- Gives one screw of a column's lid something to hold in. The column is a hollow of 3 mm steel sheet, and its lid rests on the rim.
- Datum: the screw's axis and the lid's underside, which is level with the rim.
- The lid is 3 mm thick, with a 6.6 mm hole for an M6 x 10 screw.
- The column's side wall has its inner face 14 mm from the axis.
- Room: at the front corners the column's front plate is 11.6 mm to one side of the axis. At one rear corner a conduit nut, 29 mm over its corners, sits under the lid, centred 26 mm further in from the wall and 10 mm to the side.
- The same part must suit all four corners.
- Load: the screw's pull, and tugs from a conduit on the lid.
- Eight to a machine, 2,400 a year.

Three millimetres of sheet has no edge wide enough for a screw, so each corner gets a small plate welded inside the wall, level with the rim. It is laser-cut from S235, 6.35 mm thick. That gives M6 about six turns of thread, and the 10 mm screw, less 3 mm of lid, uses them all.

The tab is 20 mm wide, which leaves 1.6 mm to the front plate, and 24 mm long: 14 mm from the axis to the wall and 10 mm beyond. The two inner corners are rounded to 5 mm, and the conduit nut clears the tab by about 2 mm.

It is symmetrical about the screw's line, so turning it round suits the opposite wall. The hole is drilled and tapped after welding, when heat can no longer shift it, and the thread is masked for coating.

CAD program (build123d, mm):

```python
"""Lid tab."""

from build123d import *

PLATE = 3.04
BED_T = 6.35
COLUMN_W = 150
COLUMN_IN = COLUMN_W - 2 * PLATE
LID_SCREWS = [(x, y) for x in (-270, -151) for y in (-58, 58)]
LID_TAB_W, LID_TAB_CORNER = 20, 5


def oblong(u, v, radius=0, mode=Mode.ADD):
    """A rectangle between pairs of limits, rounded if a radius is given; one number is a width about the middle."""
    (u0, u1), (v0, v1) = (w if isinstance(w, tuple) else (-w / 2, w / 2) for w in (u, v))
    with Locations(((u0 + u1) / 2, (v0 + v1) / 2)):
        if radius:
            RectangleRounded(u1 - u0, v1 - v0, radius, mode=mode)
        else:
            Rectangle(u1 - u0, v1 - v0, mode=mode)


def pierce(d, *points):
    with Locations(*points):
        Circle(d / 2, mode=Mode.SUBTRACT)


with BuildPart() as tab:
    with BuildSketch() as outline:
        oblong(LID_TAB_W, (-LID_TAB_W / 2, COLUMN_IN / 2 - LID_SCREWS[1][1]))
        fillet(outline.vertices().group_by(Axis.Y)[0], LID_TAB_CORNER)
        pierce(6, (0, 0))
    extrude(amount=-BED_T)

result = tab.part
```
